Carbon tape leaves a reel, where its backing paper is pulled off, and turns round this roller, which sits in a small swivelling fork.

- Axle: steel, 11.92 mm, fixed in the fork. The roller turns on it.
- Fork: cheeks 52 mm apart, and a closed end 34 mm from the axle's centre.
- The fork swivels about a line 22 mm to one side of the axle's centre. The tape must leave along that line, or swivelling would pull it sideways.
- Tape: 25 mm wide, running in the middle of the fork at up to 0.8 m/s. It must not climb out.
- Load on the roller: up to 200 N.
- No grease near the tape.
- 30 a year.

The swivel line sets the drum: at 22 mm from the axle's centre it has to be 44 mm across, so that the tape leaves on that line.

Acetal runs dry on steel, so the roller needs neither bearings nor grease. The 12.1 mm bore leaves 0.18 mm of clearance. Pressure is 200 N / (12 × 51 mm) = 0.33 MPa. At 0.8 m/s the roller makes 350 rpm, so the bore slides at 0.22 m/s. Both are modest, but wear at the full load should be tested.

It is turned from rod, 51 mm long, which leaves 0.5 mm to each cheek. Flanges of 56 mm, 8 mm wide, stand 6 mm above the drum and keep the tape in. Between them the drum is 35 mm wide, 5 mm more than the tape on each side. The flanges pass the fork's closed end with 6 mm to spare.

CAD program (OpenSCAD, mm):

```openscad
// End roller.

$fn = 180;

LEAD_IN = 0.5;
FORK_GAP = 52;
END_DRUM = 44;

flange_d = 56;
flange_w = 8;
bore_d = 12.1;

half = FORK_GAP / 2 - 0.5;

// Half section in (radius, z), with a chamfer on each outer corner.
module profile() {
    flange = flange_d / 2;
    drum = END_DRUM / 2;
    bore = bore_d / 2;
    inner = half - flange_w;

    polygon([
        [bore + LEAD_IN, -half],
        [flange - LEAD_IN, -half],
        [flange, -half + LEAD_IN],
        [flange, -inner - LEAD_IN],
        [flange - LEAD_IN, -inner],
        [drum, -inner],
        [drum, inner],
        [flange - LEAD_IN, inner],
        [flange, inner + LEAD_IN],
        [flange, half - LEAD_IN],
        [flange - LEAD_IN, half],
        [bore + LEAD_IN, half],
        [bore, half - LEAD_IN],
        [bore, -half + LEAD_IN]
    ]);
}

module roller() {
    rotate_extrude() profile();
}

roller();
```
